This is the fixed pedestal of a robot arm, between its mounting plate and its first joint. Heights count from the plate.

- Plate: four M6 x 25 screws on a 110 mm circle at 45, 135, 225 and 315 degrees, with 9 mm of thread in the plate. Two 5 mm dowels at 0 and 180 degrees, 5 mm proud.
- First joint: its spigot, 80.96 mm across and 11 mm long, enters from above; the joint's face lies at 89.5 mm. Six radial M3 countersunk screws, 4 mm below that face, at 20, 90, 150, 210, 270 and 340 degrees.
- A dust band 8 mm wide and about 1.2 mm thick covers these screws, nearly flush with the joint's 90 mm barrel.
- Supply socket: M16 x 1.5, flange 20 mm, axis at 19 mm height, facing 90 degrees. Its leads rise through the middle to the joint.
- Load: 80 N m, twisting or tilting.
- 200 a year, indoors.

Nearly everything here is round about one axis, so I turn the foot from thick 6061 tube and mill only the exceptions. A 77 mm bore leaves the leads free and forms the ledge under the 81 mm socket.

The outside is 128 mm at the base, which holds the 110 mm bolt circle, and tapers from 18 mm height to 89 mm under the band. Four round pockets cut into the taper give screw and key a straight way from above. Their floors at 16 mm leave the screws 9 mm for the plate, and 7.5 mm of wall stays between pocket and bore.

A flat 52 mm from the axis seats the supply socket, in 13.5 mm of wall at its middle.

At the top, the wall round the spigot is 3.5 mm. The twist puts 80 / (6 × 0.0405) = 330 N on each M3 screw. The band's seat is 88 mm across, 1 mm below the barrel. Tumbling breaks the pockets' curved edges before anodising.

The model, in build123d:

```python
"""Foot."""

import math
from dataclasses import dataclass
from typing import NamedTuple
from build123d import *

PITCH = {1.6: 0.35, 2: 0.4, 2.5: 0.45, 3: 0.5, 4: 0.7, 5: 0.8, 6: 1}
CLEAR = {1.6: 1.8, 2: 2.4, 2.5: 2.9, 3: 3.4, 4: 4.5, 5: 5.5, 6: 6.6}
SUNK_HEAD = 2.24  # ISO 10642, times the thread
DRILL_POINT = 0.3  # length of a 118 degree point, times the drill
SHOULDER_HEIGHT = 152
JOINT_GAP = 0.5
FOOT_D, FOOT_RIM = 128, 18
FOOT_CIRCLE = 110
FOOT_BOLTS = (45, 135, 225, 315)
FOOT_DOWELS, FOOT_DOWEL, FOOT_DOWEL_L = (0, 180), 5, 12  # on the bolts' circle
FOOT_SEAT = 16  # floor of the bolt pockets
FOOT_POCKET_R, FOOT_POCKET_WALL = 30, 46
FOOT_PLUG_WALL, FOOT_PLUG_FLOOR, FOOT_PLUG_Z, FOOT_FLAT = 52, 6, 19, (44, 30, 11)  # flat for the supply socket


@dataclass(frozen=True)
class Size:
    """One size of joint. Its z runs from the housing's output face to the cap; the branch lies along x."""

    name: str
    barrel: float
    centre: float  # output face to the branch's axis
    rim: tuple  # the cap's slanted rim above that axis, opposite the branch and over it
    crown: float  # the cap's top above that axis
    cap_edge: float
    cap_circle: float
    band: float
    spigot: float  # coupling under the band
    radial_screw: float
    gear: int  # strain wave set
    gear_d: float
    gear_circle: float
    gear_screws: int
    teeth_d: float
    spline_w: float
    cup_l: float
    boss_d: float
    boss_bore: float
    boss_circle: float
    boss_screw: float
    boss_screws: int
    bearing_w: float  # output bearing
    race_d: float
    flange_circle: float
    flange_screw: float
    stator_d: float  # frameless motor
    stator_bore: float
    stack: float
    rotor_bore: float
    motor_torque: float
    rated: float  # the reducer's rating, which the motor reaches at 70% efficiency
    peak: float  # the controller's limit
    speed: float
    clutch: float  # newtons of the brake's spring
    clutch_t: float  # and its strip

    r = property(lambda s: s.barrel / 2)
    plug = property(lambda s: s.band + 3)  # depth of a coupling
    throat = property(lambda s: s.spigot / 2 - 2)
    cup_z = property(lambda s: s.bearing_w + 1)
    spline_z = property(lambda s: s.cup_z + s.cup_l)
    plate_z = property(lambda s: s.spline_z + s.spline_w)
    seat_z = property(lambda s: s.plate_z + MOTOR_PLATE_T)
    front_z = property(lambda s: s.plate_z + MOTOR_PLATE_LIP + PRELOAD_H)
    rotor_z = property(lambda s: s.front_z + SHAFT_BEARING_W + 1.5)
    stack_z = property(lambda s: s.rotor_z + MAGNET_OVERHANG)
    rear_z = property(lambda s: s.stack_z + s.stack + MAGNET_OVERHANG + 1)
    winding_z = property(lambda s: s.stack_z + s.stack + WINDING + 1)
    deck_z = property(lambda s: s.rear_z + SHAFT_BEARING_W + DECK_LIP)
    board_z = property(lambda s: s.deck_z + POST_H)
    rim_z = property(lambda s: s.centre + sum(s.rim) / 2)
    slant = property(lambda s: math.degrees(math.atan((s.rim[1] - s.rim[0]) / s.barrel)))
    way_x = property(lambda s: s.r - RIM_WALL - CABLE_WAY_DEPTH)


LARGE = Size("Large", barrel=90, centre=62, rim=(11, 48), crown=51, cap_edge=5, cap_circle=72, band=8, spigot=81, radial_screw=3,
             gear=20, gear_d=70, gear_circle=62, gear_screws=12, teeth_d=50.8, spline_w=7.5, cup_l=21.3, boss_d=32, boss_bore=16, boss_circle=24, boss_screw=5, boss_screws=8,
             bearing_w=13, race_d=50, flange_circle=40, flange_screw=5, stator_d=50, stator_bore=35, stack=22, rotor_bore=26,
             motor_torque=0.65, rated=40, peak=56, speed=180, clutch=150, clutch_t=0.33)
FOOT_H = SHOULDER_HEIGHT - LARGE.centre - JOINT_GAP
RING_OF_SIX = (20, 90, 150, 210, 270, 340)
RIM_WALL = 3
BAND_SEAT = 1
POST_H = 13
CABLE_WAY_DEPTH = 5.5
MOTOR_PLATE_T = 3
MOTOR_PLATE_LIP = 1
MAGNET_OVERHANG = 0.5
WINDING = 3.5
SHAFT_BEARING_W = 5
PRELOAD_H = 1
DECK_LIP = 1.5  # over the rear bearing
UP, DOWN = (0, 0, 1), (0, 0, -1)


class Bore(NamedTuple):
    """A drilled hole: its mouth and way, the drill and its depth at full size; a thread (size, pitch, depth), a countersink, a reamer."""

    at: tuple
    along: tuple
    d: float
    depth: float
    thread: tuple = ()
    sink: float = 0
    ream: float = 0

    def moved(self, place):
        return self._replace(at=point(place, self.at), along=way(place, self.along))


def polar(r, angle, z=0):
    return (r * math.cos(math.radians(angle)), r * math.sin(math.radians(angle)), z)


def circle_of(d, angles, z):
    return [polar(d / 2, a, z) for a in angles]


def point(place, at=(0, 0, 0)):
    return tuple(round(v, 4) for v in (place * Pos(*at)).position)


def way(place, along):
    return tuple(round(v, 6) for v in (place * Pos(*along)).position - place.position)


def tapped(at, along, size, depth, pitch=None):
    pitch = pitch or PITCH[size]
    return Bore(at, along, round(size - pitch, 2 if size < 4 else 1), depth + 1.5 * pitch, (size, pitch, depth))


def drill(bores):
    """Cuts the holes from the part that is being built."""
    cutters = []
    for bore in bores:
        r, lead = (bore.ream or bore.d) / 2, 0.3
        outline = [(0, -lead), (r, -lead), (r, bore.depth), (0, bore.depth + DRILL_POINT * bore.d)]
        if bore.thread:
            size, _, depth = bore.thread
            outline[1:2] = [(size / 2, -lead), (size / 2, depth), (r, depth)]
        if bore.sink:
            outline[1:2] = [(bore.sink / 2 + lead, -lead), (r, bore.sink / 2 - r)]
        flat = Face(Wire.make_polygon([(x, 0, z) for x, z in outline]))
        cutters.append(Plane(bore.at, z_dir=bore.along) * Solid.revolve(flat, 360, Axis.Z))
    add(cutters, mode=Mode.SUBTRACT)


def chamfered(corners):
    """An outline of (r, z) in which every (r, z, size) has become a chamfer."""
    outline = []
    for before, corner, after in zip(corners[-1:] + corners[:-1], corners, corners[1:] + corners[:1]):
        if len(corner) == 2:
            outline.append(corner)
            continue
        for other in (before, after):
            share = corner[2] / math.dist(corner[:2], other[:2])
            outline.append(tuple(c + (o - c) * share for c, o in zip(corner[:2], other[:2])))
    return outline


def half_section(corners):
    with BuildSketch(Plane.XZ) as section:
        with BuildLine():
            Polyline(chamfered(corners), close=True)
        make_face()
    return section.sketch


def bolt_circle(d, angles, z, along, size, depth, thread=False):
    if thread:
        return [tapped(polar(d / 2, a, z), along, size, depth) for a in angles]
    return [Bore(polar(d / 2, a, z), along, CLEAR[size], depth) for a in angles]


def socket_corners(s, top):
    """Section of a coupling's socket, from the band's seat over the face into the throat."""
    seat, bore = s.r - BAND_SEAT, s.spigot / 2
    return [(seat, top - s.band), (seat, top), (bore, top, 0.4), (bore, top - s.plug), (s.throat, top - s.plug)]


def socket_bores(s):
    """Countersunk holes under the band; the socket's face is z = 0."""
    return [Bore(polar(s.r - BAND_SEAT, a, -s.band / 2), polar(-1, a), CLEAR[s.radial_screw], 4.5, sink=SUNK_HEAD * s.radial_screw + 0.3) for a in RING_OF_SIX]


def foot_section():
    s = LARGE
    return [(s.throat, 0, 0.5), (FOOT_D / 2, 0, 0.5), (FOOT_D / 2, FOOT_RIM), (s.r - 0.5, FOOT_H - s.band), *socket_corners(s, FOOT_H)]


def foot_bolt_bores():
    dowels = [Bore(at, UP, FOOT_DOWEL - 0.2, FOOT_DOWEL_L / 2 + 1, sink=FOOT_DOWEL + 1, ream=FOOT_DOWEL + 0.02) for at in circle_of(FOOT_CIRCLE, FOOT_DOWELS, 0)]
    return bolt_circle(FOOT_CIRCLE, FOOT_BOLTS, FOOT_SEAT, DOWN, 6, FOOT_SEAT) + dowels


def foot_side_bores():
    supply = tapped((0, FOOT_PLUG_WALL, FOOT_PLUG_Z), (0, -1, 0), 16, 17, pitch=1.5)
    return [supply] + [bore.moved(Pos(0, 0, FOOT_H)) for bore in socket_bores(LARGE)]


def foot_flat():
    with BuildSketch(Plane.XY.offset(FOOT_PLUG_FLOOR)) as flat:
        with Locations((0, FOOT_PLUG_WALL)):
            RectangleRounded(*FOOT_FLAT, align=(Align.CENTER, Align.MIN))
    return flat.sketch


with BuildPart() as foot:
    revolve(half_section(foot_section()), Axis.Z)
    with BuildSketch(Plane.XY.offset(FOOT_SEAT)):
        with PolarLocations(FOOT_POCKET_WALL + FOOT_POCKET_R, len(FOOT_BOLTS), FOOT_BOLTS[0]):
            Circle(FOOT_POCKET_R)
    extrude(amount=FOOT_H, mode=Mode.SUBTRACT)
    extrude(foot_flat(), amount=FOOT_H, mode=Mode.SUBTRACT)
    drill(foot_bolt_bores() + foot_side_bores())

result = foot.part
```
